Inside the turning drum of a camera head, a small tube on the pan axis leads wires up from a slip ring and must be carried round with the drum. The tube is 10 mm outside and 8 mm inside, with two opposite notches 4 mm wide that reach from 26.5 to 33.5 mm above the drum's floor; a fixed spindle round it ends at 27.5 mm, and two posts with M4 threads, their tops at 29.5 mm, stand 46 mm behind the axis and 13 mm to either side. A terminal block of 15 g, 29 mm long and 36 mm wide, centred 36.5 mm behind the axis, goes on the same two screws; the torque is a slip ring's drag, the air is dry and up to about 70 °C, and 60 are needed a year.

All it has to do is reach 46 mm from two posts to the tube and push it round with next to no force. A flat plate of 2 mm 5052, laser cut and tumbled, is enough, and nothing has to be bent.

Lying on the posts, it passes 2 mm over the end of the fixed spindle and sits within the height of the notches. Its opening is a 10.4 mm square, which clears the tube by 0.2 mm. Two lugs, 3.6 mm wide, stand into it to 8 mm apart. They fill the thickness of the tube's wall and stop flush with its bore, so they can't chafe the wires.

The rear part is 36 mm wide and gives the terminal block a full seat, with two 4.5 mm holes for the shared screws. Toward the tube the plate narrows to 18 mm. The screws' play lets the plate centre itself on the tube before they are tightened.

The model, in build123d:

```python
"""Tube driver. The origin lies on the pan axis at the height of the posts' tops, 29.5 above the drum's floor; x points forward."""

import math
from functools import cache
from itertools import pairwise
from build123d import *

PANEL_T = 2
DRIVE_TUBE, TUBE_NOTCH, DRIVER_POST, DRIVER_HALF, JUNCTION = (8, 10, 88), (4, 7), (-46, 13, 30), 18, (-51, -22, 8)
CLEAR = {3: 3.4, 4: 4.5, 5: 5.5, 6: 6.6, 8: 9}
CUT = Mode.SUBTRACT
SIDES = (-1, 1)  # right, left


def outline(corners, plane=Plane.XY):
    """A sketch through corners (u, v), or (u, v, radius) where they are rounded."""
    points, edges, spans = [Vector(*c[:2]) for c in corners], [], []
    for k, (p, c) in enumerate(zip(points, corners)):
        radius = c[2] if len(c) > 2 else 0
        a, b = (points[k - 1] - p).normalized(), (points[(k + 1) % len(points)] - p).normalized()
        half = math.acos(max(-1, min(1, a.dot(b)))) / 2
        back = radius / math.tan(half) if radius else 0
        spans.append((p + a * back, p + b * back))
        if radius:
            edges.append(Edge.make_three_point_arc(spans[-1][0], p + (a + b).normalized() * (radius / math.sin(half) - radius), spans[-1][1]))
    edges += [Edge.make_line(a[1], b[0]) for a, b in pairwise(spans + spans[:1]) if (a[1] - b[0]).length > 1e-6]
    return Face(Wire(edges)).moved(plane.location)


def prism(corners, start, end, plane=Plane.XY, mode=Mode.ADD):
    """Extrudes a sketch from start to end along its plane's normal."""
    extrude(outline(corners, plane.offset(start)), end - start, dir=plane.z_dir, mode=mode)


def boss(seats, d, start, end, mode=Mode.ADD):
    with Locations(*[at * Pos(0, 0, (start + end) / 2) for at in seats]):
        Cylinder(d / 2, abs(end - start), mode=mode)


def holes(seats, d, depth, above=0):
    boss(seats, d, -depth, above, CUT)


DRIVER_HOLES = [Pos(DRIVER_POST[0], s * DRIVER_POST[1]) for s in SIDES]


@cache
def make_tube_driver():  # lies on the two posts; its two lugs lie in the tube's notches
    bore, outside, _ = DRIVE_TUBE
    half = [(JUNCTION[0], DRIVER_HALF, 3), (JUNCTION[1], DRIVER_HALF, 3), (9, 9, 3)]
    hole, lug = outside / 2 + 0.2, TUBE_NOTCH[0] / 2 - 0.2
    side = [(hole, -hole), (hole, -lug), (bore / 2, -lug), (bore / 2, lug), (hole, lug), (hole, hole)]
    with BuildPart() as part:
        prism(half + [(x, -y, r) for x, y, r in half[::-1]], 0, PANEL_T)
        prism(side + [(-x, -y) for x, y in side], 0, PANEL_T, mode=CUT)
        holes(DRIVER_HOLES, CLEAR[4], 0, PANEL_T)
    return part.part


result = make_tube_driver()
```
